Two eyeballs in a toy's head must swing together, 15° each way, when the head turns on its neck. One link does this: it joins the eyes and is held back by a fixed post in the neck. Positions hold with head and eyes straight.

- Each eye has a crank, 1.2 mm thick, with an upright hole of 1.8 mm. The holes are 10.3 mm apart, and the link lies 0.15 mm above the cranks. A rib of the head, 0.2 mm above the link, keeps it down.
- The post is steel, 1.5 mm across, and stands midway between the eyes, 20.5 mm behind the line of the holes. As the head turns, it comes up to 0.4 mm nearer.
- On the way the link passes through a tunnel 8 mm wide and 2 mm high, in which it shifts 2.2 mm to each side.
- It enters the tunnel from the front; the post goes in last, from above.
- Rubbing one eye puts 6 N sideways on the post.
- 200,000 a year.

The link slides on steel and turns in plastic holes without grease, so it is moulded in acetal. It is a flat T, 1.2 mm thick.

The cross bar is 3 mm wide and has two 1.6 mm pins, 10.3 mm apart, that point down through the cranks and out below them.

The shank is 3.5 mm wide. Shifted by 2.2 mm it needs just under 4 mm to each side, which is all the tunnel has. At 6 N it bends over 19 mm: 114 N·mm on 2.45 mm³ is 47 MPa, and acetal yields at about 60. A slimmer shank would lose that margin. So would sharp inner corners between shank and bar: they would more than double the 47 MPa just there, past the yield, and the link could crack. Both therefore have a radius of 1.5 mm: where that begins, 105 N·mm gives 43 MPa, and times 1.2 for the rounded corner 51 MPa.

Its end is an open fork with a 1.7 mm slot between tines of 0.9 mm. The slot runs far enough forward that the post doesn't touch its end when it comes 0.4 mm nearer. Chamfered tines help the fork through the tunnel.

The part in CadQuery (millimetres):

```python
"""Eye link. Its bar joins the eyes' cranks; its fork straddles the neck's steel post."""

import cadquery as cq

PLAY = 0.1
LEAD = 0.3
FINGER_R = 4
FINGER_D = 1.5
LINK_PIN_D = 1.6
HEAD_AT = (-17.5, 3)  # (y, z) of the head's origin from the axis on which the head turns
EYE_X = 5.15
EYE_AT = (-7.4, -1)
EYE_CRANK = 8.4
EYE_BAR_W, EYE_BAR_T, TINE_W = 3, 1.2, 0.9
SHANK_ROUND = 1.5  # in the inner corners between shank and bar, which would crack if sharp

finger, slot = -HEAD_AT[0] + FINGER_R - EYE_AT[0] - EYE_CRANK, FINGER_D + 2 * PLAY
shank_w = slot + 2 * TINE_W

bar = cq.Workplane("XY").slot2D(2 * EYE_X + EYE_BAR_W, EYE_BAR_W).extrude(EYE_BAR_T / 2, both=True)
shank = cq.Workplane("XY").box(shank_w, finger + 1, EYE_BAR_T, centered=(True, False, True))
fork = (
    cq.Workplane("XY")
    .center(0, finger + 0.5)
    .slot2D(2 + slot, slot, 90)
    .extrude(EYE_BAR_T, both=True)
)
pins = (
    cq.Workplane("XY")
    .pushPoints([(s * EYE_X, 0) for s in (1, -1)])
    .circle(LINK_PIN_D / 2)
    .extrude(-(EYE_BAR_T * 1.5 + 2 * LEAD))
    .faces("<Z")
    .edges()
    .chamfer(LEAD)
)

result = (
    bar.union(shank)
    .edges("|Z")
    .edges(
        cq.selectors.BoxSelector(
            (-shank_w / 2 - 0.1, EYE_BAR_W / 2 - 0.1, -EYE_BAR_T),
            (shank_w / 2 + 0.1, EYE_BAR_W / 2 + 0.1, EYE_BAR_T),
        )
    )
    .fillet(SHANK_ROUND)
    .cut(fork)
    .faces(">Y")
    .edges("|Z")
    .chamfer(LEAD)
    .union(pins)
)
```
